A bench robot's hollow base is open underneath. This part closes it and carries the first clip of the cable harness.

Datum: the base's vertical axis, x forward, y left.
- The base has a round recess, 152.5 mm across and 3.5 mm deep, in its underside.
- Four M3 threads in the recess floor stand at x ±58.9, y ±34.
- A hexagonal post, 15 mm tall with an M3 thread, stands on the part's upper face at x -37, y -12. It holds a clip round a 15 mm cable bundle.
- The base is bolted flat to a bench, so nothing may project below its foot.
- The only loads are the harness's weight, the tug of fitting it, and its pull and twist on the clip as the robot turns on its base, up to 170° each way.
- Indoor use. It must not corrode.
- 1,500 a year.

Everything has to disappear into a 3.5 mm recess, screw heads included. I use a flat disc of 3 mm steel, 152 mm across, which leaves 0.25 mm all round and 0.5 mm above the bench.

The thickness follows from the screws. The countersinks are 1.7 mm deep, so 3 mm leaves 1.3 mm of plate under the cone. A 2 mm sheet would leave only 0.3 mm.

All five holes are 3.4 mm and countersunk from below to 6.8 mm: four for the base, and one for the screw that holds the cable post. The post therefore needs no thread in the plate. Its screw goes in with thread locker, because the harness works on the post whenever the robot turns.

Laser cutting makes the outline and holes in one go without a press tool, and the countersinks follow on a drill. The plate is zinc plated against rust.

The part in build123d (millimetres):

```python
"""Bottom plate. Closes the hollow base from below, and carries the harness's first clip"""

import math
from collections import namedtuple
from build123d import *

FORE, AFT, LEFT, RIGHT, UP, DOWN = (Vector(v) for v in ((1, 0, 0), (-1, 0, 0), (0, 1, 0), (0, -1, 0), (0, 0, 1), (0, 0, -1)))
PITCH = {2: 0.4, 2.5: 0.45, 3: 0.5, 4: 0.7, 5: 0.8, 6: 1, 8: 1.25, 10: 1, 16: 1.5, 27: 1.5}
CLEARANCE = {2: 2.4, 2.5: 2.9, 3: 3.4, 4: 4.5, 5: 5.5, 6: 6.6}
DRILL_POINT = 140
LEAD_IN = 0.5
Holes = namedtuple("Holes", "kind d depth way mouths")
Pocket = namedtuple("Pocket", "floor corners height")
Track = namedtuple("Track", "centre radius width first last level way depth")


def ring(diameter, count, first=0, centre=(0, 0)):
    turns = [math.radians(first + 360 * k / count) for k in range(count)]
    return [(centre[0] + diameter / 2 * math.cos(t), centre[1] + diameter / 2 * math.sin(t)) for t in turns]


def holes(kind, d, depth, way, level, spots=((0, 0),)):
    """Holes that start on the face at this level and run along way. Spots are (y, z), (x, z) or (x, y)."""
    axis = [abs(c) for c in way].index(1)
    return Holes(kind, d, depth, way, [Vector(*spot[:axis], level, *spot[axis:]) for spot in spots])


def side(y):
    """The plane of a side view at y: sketches in (x, z), extruded to the right."""
    return Plane((0, y, 0), x_dir=FORE, z_dir=RIGHT)


def facing(at, way, x_dir=None):
    return Location(Plane(at, x_dir=x_dir, z_dir=way))


CLIP_FOOT = 5
LARGE_CLIP = 14
BOTTOM_D = 152
BOTTOM_T = 3
BOTTOM_SPOTS = [ring(136, 12)[k] for k in (1, 5, 7, 11)]
BASE_CLIP_X = -37
POST_AT = (BASE_CLIP_X, -LARGE_CLIP / 2 - CLIP_FOOT)


def outline(corners):
    """A flat face through (u, v, radius) corners."""
    face = Face(Wire.make_polygon([corner[:2] for corner in corners]))
    for u, v, *radius in corners:
        if radius and radius[0]:
            face = face.fillet_2d(radius[0], [face.vertices().sort_by_distance((u, v, 0))[0]])
    return face if face.normal_at().Z > 0 else -face


def prism(plane, corners, height):
    return Solid.extrude(plane * outline(corners), plane.z_dir * height)


def chamfered(section):
    """The corners of a turned section; a third number breaks that corner by so much."""
    points = []
    for before, (r, z, *size), after in zip([section[-1], *section], section, [*section[1:], section[0]]):
        for other in (before, after) if size else (None,):
            step = size[0] / math.dist((r, z), other[:2]) if size else 0
            points.append((r + (other[0] - r) * step, z + (other[1] - z) * step) if size else (r, z))
    return points


def turned(section):
    """A solid of revolution about z through (radius, z) corners."""
    with BuildPart() as part:
        with BuildSketch(Plane.XZ):
            Polygon(*chamfered(section), align=None)
        revolve(axis=Axis.Z)
    return part.part


def drilled_depth(group):
    """How deep the drill's full diameter goes: three pitches past a thread, 1 past a reamer."""
    return group.depth + {"tap": 3 * PITCH.get(group.d, 0), "ream": 1}.get(group.kind, 0)


def drill_size(group):
    return round(group.d) - 0.2 if group.kind == "ream" else group.d - (PITCH[group.d] if group.kind == "tap" else 0)


def bow(radius, first, last):
    return Edge.make_three_point_arc(*(ring(2 * radius, 1, angle)[0] for angle in (first, (first + last) / 2, last)))


def track_face(track):
    with BuildSketch() as slot:
        SlotArc(bow(track.radius, track.first, track.last), track.width)
    return side(track.level) * Pos(track.centre) * slot.face()


def cutters(*groups):
    """The metal that these holes, pockets and tracks take away."""
    out = []
    for group in groups:
        if isinstance(group, Track):
            out.append(Solid.extrude(Pos(-group.way) * track_face(group), group.way * (group.depth + 1)))
            continue
        if isinstance(group, Pocket):
            out.append(prism(*group))
            continue
        r, core, bottom = group.d / 2, drill_size(group) / 2, drilled_depth(group)
        point = (0, bottom + core / math.tan(math.radians(DRILL_POINT / 2)))
        flat = [(r, 0), (r, group.depth), (0, group.depth)]
        stepped = [(r, 0), (r, group.depth), (core, group.depth), (core, bottom), point]
        wall = {"tap": stepped, "ream": stepped, "drill": [(r, 0), (r, bottom), point], "cone": [(r, 0), (0, r)],
                "seat": [(r + LEAD_IN, 0), (r, LEAD_IN), *flat[1:]]}.get(group.kind, flat)
        tool = turned([(0, -1), (wall[0][0], -1), *wall]).solid()
        out += [facing(mouth, group.way) * tool for mouth in group.mouths]
    return out


BOTTOM_SINKS = holes("cone", 6.8, 0, UP, 0, [*BOTTOM_SPOTS, POST_AT])

with BuildPart() as plate:
    with BuildSketch():
        Circle(BOTTOM_D / 2)
        with Locations(*BOTTOM_SPOTS, POST_AT):
            Circle(CLEARANCE[3] / 2, mode=Mode.SUBTRACT)
    extrude(amount=BOTTOM_T)
    add(cutters(BOTTOM_SINKS), mode=Mode.SUBTRACT)

result = plate.part
```
